At the tail of an FPV drone stands a video antenna 146 mm tall that weighs 10 g. Your part holds its socket and should let the antenna give in a crash, where 25 g acts on it.

The datum is midway between the two rear posts, at the roof's underside; y points aft, z up. The posts are 6 mm round, at (±10.5, 0). Only z 0 to −6 is free on them. The roof, 2 mm thick, ends at y = 8. A battery plug needs the space behind y = 20.

The socket's axis is upright at y = 13. Its flange is 16 x 5.7 mm with two M2 holes 12.2 mm apart. Below the flange a 5.5 mm body drops 11 mm, and a 3 mm ferrule points forward from it, 9.3 mm down. The lead is already attached when the socket is fitted. 2,000 a year.

At 25 g the antenna pulls 0.010 × 25 × 9.81 = 2.5 N about 75 mm up, so 0.19 N m reaches the holder. I mould it in TPU, which bends and returns, and so spares the socket.

Two sleeves fill the free 6 mm on the posts. Their 5.92 mm bores grip by 0.08 mm, so the part pushes on by hand. Two webs, 3 mm wide at their thickest, run back from them to a cross bar. The bar starts at y 8.2, just behind the roof, and ends at 17.6, clear of the plug.

The socket cannot pass down through a closed hole with its lead attached. A 5.6 mm slot, open at the back, lets it slide in. The bar's underside is at z −2, so the lead passes forward below it and between the webs.

Hexagonal pockets, 4.1 mm across flats, keep the M2 nuts from turning and leave 3 mm of material under the flange.

TPU clings to its mould, and upright walls up to 7.5 mm high would drag in it without draft. The mould parts at the bar's underside, and from there the outside walls lean in by 1°, both upward and downward. The slot is 5.6 mm wide at that plane and 5.86 mm at the top, which the 16 mm flange still spans. The pockets are 4.1 mm at the nut and widen to 4.26 mm at their mouths. The bores stay parallel: over their 6 mm, 1° would open them by 0.21 mm and lose the grip. The screw holes, only 3 mm long, stay parallel too.

The part in build123d (millimetres):

```python
"""Antenna holder."""

from build123d import *

SIDES = (1, -1)
M2_FREE = 2.2
POST_D = 6
REAR_POST = (10.5, 60)
GRIP = 0.08  # by which a TPU bore is smaller than what is pushed into it


def mirrored(x, y):
    return [(side * x, y) for side in SIDES]


SLEEVE_D, SLEEVE_BORE, WEB_X = 9, POST_D - GRIP, (10, 13)
BAR_W, BAR_Y, BAR_Z, SLEEVE_H = 28.6, (8.2, 17.6), (-2, 5.5), 6  # z from the top plate's underside
SMA_Y = 13
SMA_PITCH = 12.2
SMA_BODY_D = 5.5
SMA_NUT_SEAT = 3
DRAFT, SLOPE = 1, 0.01746  # in degrees, and its tangent

with BuildPart() as holder:
    for height in (-BAR_Z[0], -SLEEVE_H - BAR_Z[0]):  # the mould parts at the bar's underside; the walls lean in from there, up and down
        with BuildSketch(Plane.XY.offset(BAR_Z[0])):
            with Locations(mirrored(sum(WEB_X) / 2, 0)):
                Rectangle(WEB_X[1] - WEB_X[0], SMA_Y + 2, align=(Align.CENTER, Align.MIN))
        extrude(amount=height, taper=DRAFT)
        with BuildSketch(Plane.XY.offset(BAR_Z[0])):
            with Locations(mirrored(REAR_POST[0], 0)):
                Circle(SLEEVE_D / 2)
        extrude(amount=height, taper=DRAFT)
    with Locations(mirrored(REAR_POST[0], 0)):
        Hole(SLEEVE_BORE / 2)  # parallel, to keep its grip
    with BuildSketch(Plane.XY.offset(BAR_Z[0])):
        with Locations((0, sum(BAR_Y) / 2)):
            RectangleRounded(BAR_W, BAR_Y[1] - BAR_Y[0], 2.5)
    extrude(amount=BAR_Z[1] - BAR_Z[0], taper=DRAFT)
    fillet(holder.faces().sort_by(Axis.Z)[-1].edges(), 1)
    with Locations([(x, y, BAR_Z[1] - 0.5) for x, y in mirrored(BAR_W / 2 - 3.5, SMA_Y)]):
        Cone(2.6, 1.8, 1.5, align=(Align.CENTER, Align.CENTER, Align.MIN))
    for z in BAR_Z:  # open to the rear: the socket slides in, with its elbow and lead under the bar; widens upward
        with BuildSketch(Plane.XY.offset(z)):
            SlotCenterPoint((0, BAR_Y[1]), (0, SMA_Y), SMA_BODY_D + 0.1 + 2 * SLOPE * (z - BAR_Z[0]))
    loft(mode=Mode.SUBTRACT)
    with Locations(mirrored(SMA_PITCH / 2, SMA_Y)):
        Hole(M2_FREE / 2)
    with BuildSketch(Plane.XY.offset(BAR_Z[0])):  # pockets that keep the M2 nuts from turning
        with Locations(mirrored(SMA_PITCH / 2, SMA_Y)):
            RegularPolygon(2.05 + SLOPE * (BAR_Z[1] - BAR_Z[0] - SMA_NUT_SEAT), 6, major_radius=False, rotation=30)
    extrude(amount=BAR_Z[1] - BAR_Z[0] - SMA_NUT_SEAT, taper=DRAFT, mode=Mode.SUBTRACT)

result = holder.part
```
